This part draws the two elbows of a hand-cranked jack together with 12 kN, and holds them when the crank is released. Distances run from the face that pushes on a thrust bearing. The bearing (12.2 mm bore) and its washer fill the first 13.5 mm, then comes a cross bar with a 12.5 mm clear hole, up to 31.5 mm. A 10 mm long collar must be anchored just behind that bar. The far cross bar holds an 18 mm long Tr12x2 nut, whose centre travels from 365 mm to 234 mm. There the nut must meet a stop ring, also carried by this part. A forged eye with an 8 mm socket, 2.5 mm deep, is welded on at the crank end and brings up to 20 N m. Yearly need: 20,000.

Pull and torque meet in the smallest section, the 9.4 mm run-out groove. There 12 kN gives 174 MPa and its 12.1 N m of thread torque 74 MPa in shear, together 216 MPa. S355 has a factor of 1.6 on that, and as bright drawn 12 mm bar it can be upset and welded. But against a load that won't give, the crank's full 20 N m pulls about 20 kN and brings 357 MPa, just past the 355 MPa yield of plain S355. The bar must therefore be ordered with the 450 MPa yield that cold drawing gives at this size, which leaves a factor of 1.26.

The head is 22 mm across and 5 mm thick, with a 7.9 mm pilot that centres the eye. The shank stays plain to 217 mm. The 8 mm wide run-out groove follows and takes the stop ring against the shank's shoulder. Thread runs from there to the tip at 381 mm, so the closed nut is full with about 6 mm to spare.

A round groove, 10 mm at its bottom and centred at 37 mm, anchors the collar with no sharp notch. The lead angle is 3.3°, below the greased friction angle of about 7°, so the load stays put. Thread and grooves are turned.

The part in CadQuery (millimetres):

```python
"""Screw."""

from math import radians, sqrt, tan
import cadquery as cq

SIDE_PLAY = 0.5
TRUNNION_FLAT = 9
SCREW_D, PITCH, FLANK, THREAD_DEPTH = 12, 2, 15, 1.25
SCREW_GROOVE_W = 0.6
SCREW_HEAD_D, SCREW_HEAD_H, SCREW_HEAD_R = 22, 5, 1.5
SCREW_L, TIP_CHAMFER = 381, 1.5
SHANK_L = 217
RUNOUT_D = 9.4
RUNOUT_W = 8
BEARING_L = 9.5
WASHER_T = 4
THREAD_X = SHANK_L + RUNOUT_W / 2
SLEEVE_L = 10
CRIMP_D, CRIMP_R = 10, 3
RETURN_X = BEARING_L + WASHER_T + 2 * TRUNNION_FLAT + SIDE_PLAY + SLEEVE_L / 2
PILOT_D = 7.9
PILOT_L = 2


def thread_groove(root_d, width, outward, start, turns):
    """The turns of a trapezoidal groove about x, which opens outward (1) or inward (-1) from its root."""
    depth = THREAD_DEPTH + 0.2
    root, mouth, flare = root_d / 2, root_d / 2 + outward * depth, depth * tan(radians(FLANK))
    corners = [(root, width / 2), (root, -width / 2), (mouth, -width / 2 - flare), (mouth, width / 2 + flare)]
    helix = cq.Wire.makeHelix(PITCH, PITCH, root)
    turn = cq.Workplane("XZ").polyline(corners).close().sweep(helix, isFrenet=True).val()
    return [turn.moved(cq.Location(cq.Plane.named("YZ", (start + k * PITCH, 0, 0)))) for k in range(turns)]


turns = int((SCREW_L - SHANK_L) / PITCH) + 1
crimp_half = sqrt(CRIMP_R**2 - (CRIMP_D / 2 + CRIMP_R - SCREW_D / 2) ** 2)
blank = (
    cq.Workplane("XY")
    .moveTo(-SCREW_HEAD_H - PILOT_L, 0)
    .lineTo(-SCREW_HEAD_H - PILOT_L, PILOT_D / 2)
    .lineTo(-SCREW_HEAD_H, PILOT_D / 2)
    .lineTo(-SCREW_HEAD_H, SCREW_HEAD_D / 2 - SCREW_HEAD_R)
    .tangentArcPoint((-SCREW_HEAD_H + SCREW_HEAD_R, SCREW_HEAD_D / 2), relative=False)
    .lineTo(0, SCREW_HEAD_D / 2)
    .lineTo(0, SCREW_D / 2)
    .lineTo(RETURN_X - crimp_half, SCREW_D / 2)
    .threePointArc((RETURN_X, CRIMP_D / 2), (RETURN_X + crimp_half, SCREW_D / 2))
    .lineTo(SHANK_L, SCREW_D / 2)
    .lineTo(SHANK_L, RUNOUT_D / 2)
    .lineTo(SHANK_L + RUNOUT_W, RUNOUT_D / 2)
    .lineTo(SHANK_L + RUNOUT_W, SCREW_D / 2)
    .lineTo(SCREW_L - TIP_CHAMFER, SCREW_D / 2)
    .lineTo(SCREW_L, SCREW_D / 2 - TIP_CHAMFER)
    .lineTo(SCREW_L, 0)
    .close()
    .revolve(360, (0, 0, 0), (1, 0, 0))
)
groove = thread_groove(SCREW_D - 2 * THREAD_DEPTH, SCREW_GROOVE_W, 1, THREAD_X, turns)
screw = blank.val().cut(*groove).clean()

result = cq.Workplane(obj=screw)
```
